- This block at the motor end of a ball screw takes all the screw's thrust: 2,200 N either way.
- Datum: the screw axis; lengths run from the front face of the bearing pair.
- Two angular contact bearings, 28 mm outside and 8 mm wide each, fill 0 to 16 mm. Their outer rings' end faces reach inward to 22.6 mm diameter.
- A shaft seal, 22 mm outside, sits 1 to 4 mm in front of the pair.
- Behind the pair, a lid with a 27.95 mm spigot presses on the outer rings with 6.7 kN. It has four M3 clearance holes on a 25 mm square, and its screws reach 5.5 mm into this part.
- Bed 25 mm below the axis, four M6 threads on 46 x 13 mm, centred at 5.5 mm; locating ledge 30 mm to the side; both within 0.05 mm.
- Alternative plate mounting: four M5 on 46 x 18 mm, upper pair level with the axis.
- A table passes 20 mm above the axis.
- 5,000 a year, in oil mist.

Thrust one way ends on a shoulder inside the block, and the other way on the lid, so the bearing seat opens to the rear. It is 28 H7 and 18 mm deep: 16 mm for the bearings and 2 mm for the spigot, half of that lead-in chamfer.

The 7 mm of wall in front carries the seal in a 22 mm bore. In shear at the seat's edge it sees (6,700 + 2,200) / (π x 28 x 7) = 14 MPa. Seat, shoulder and seal bore are all reached from the rear and finished in one set-up, so they run true to each other.

The thickness of 25 mm also holds the foot's counterbores, which span 13 + 10.8 = 23.8 mm. Shoulders beside the crown keep the M6 heads below the table.

The part is milled from C45 flat bar, ground on base and reference side, bored from these, and blackened. The M3 threads are 8 mm deep and leave 2.2 mm of steel beside the seat.

CAD program (CadQuery, mm):

```python
"""Fixed housing, drawn upside down: its base faces +Y and its front +Z.

The screw axis is the Z axis. z = 0 is mid-thickness; the front face of the bearing pair is at z = 5.5.
"""

import cadquery as cq

EDGE = 1  # chamfer of outer edges and bores
BREAK = 0.5  # chamfer of bolt holes
WIDTH, HEIGHT = 60, 43
BASE = 25  # base to axis
SHOULDER = 32.5  # base to shoulders
CROWN_W = 34
BOLT_SPAN, BOLT_ROWS = 46, 18
FACE_HOLE = 5.5
FACE_HOLES = [(side * BOLT_SPAN / 2, y) for side in (-1, 1) for y in (0, BOLT_ROWS)]
FOOT_HOLE, CBORE, CBORE_DEPTH = 6.6, 10.8, 1.5  # for M6 socket screws
FOOT_HOLES = [(side * BOLT_SPAN / 2, 0) for side in (-1, 1)]
M3 = 3
M3_CORE = 2.5
TAP_ROOM = 2
FIXED_THICK, FOOT_ROWS = 25, 13
FIXED_FOOT_HOLES = [(x, side * FOOT_ROWS / 2) for x, _ in FOOT_HOLES for side in (-1, 1)]
SEAT_D, SEAT_DEPTH = 28, 18  # H7 seat for two 7001 bearings
LID_SPAN = 25
LID_TAP = 8
LID_HOLES = [(x * LID_SPAN / 2, y * LID_SPAN / 2) for x in (-1, 1) for y in (-1, 1)]
SEAL_D = 22


def symmetric(right):
    """A whole outline, anticlockwise, from its right half."""
    return right + [(-x, y) for x, y in reversed(right)]


HOUSING_OUTLINE = symmetric([(CROWN_W / 2, BASE - HEIGHT), (CROWN_W / 2, BASE - SHOULDER),
                             (WIDTH / 2, BASE - SHOULDER), (WIDTH / 2, BASE)])


def is_root(edge):
    """Whether an edge is a root of the crown."""
    center = edge.Center()
    return abs(abs(center.x) - CROWN_W / 2) < 0.01 and abs(center.y - (BASE - SHOULDER)) < 0.01


def block(thick, bore, foot_holes):
    """The outer shape with its through bore, face holes and foot holes."""
    housing = (
        cq.Workplane("XY")
        .workplane(offset=-thick / 2)
        .polyline(HOUSING_OUTLINE)
        .close()
        .extrude(thick)
        .edges()
        .filter(lambda edge: not is_root(edge))  # the roots of the crown stay sharp
        .chamfer(EDGE)
    )
    for face, z in (("front", thick / 2), ("back", -thick / 2)):
        housing = (
            housing.copyWorkplane(cq.Workplane(face, origin=(0, 0, z)))
            .cskHole(bore, bore + 2 * EDGE, 90)
            .pushPoints(FACE_HOLES)
            .cskHole(FACE_HOLE, FACE_HOLE + 2 * BREAK, 90)
        )
    return (
        housing.copyWorkplane(cq.Workplane("XZ", origin=(0, BASE - SHOULDER, 0)))
        .pushPoints(foot_holes)
        .cboreHole(FOOT_HOLE, CBORE, CBORE_DEPTH)
        .copyWorkplane(cq.Workplane("top", origin=(0, BASE, 0)))
        .pushPoints(foot_holes)
        .cskHole(FOOT_HOLE, FOOT_HOLE + 2 * BREAK, 90)
    )


plain = block(FIXED_THICK, SEAL_D, FIXED_FOOT_HOLES)
result = (
    plain.copyWorkplane(cq.Workplane("back", origin=(0, 0, -FIXED_THICK / 2)))
    .cskHole(SEAT_D, SEAT_D + 2 * EDGE, 90, SEAT_DEPTH)
    .pushPoints(LID_HOLES)
    .cboreHole(M3_CORE, M3, LID_TAP, LID_TAP + TAP_ROOM)  # M3 thread over its core hole
)
```
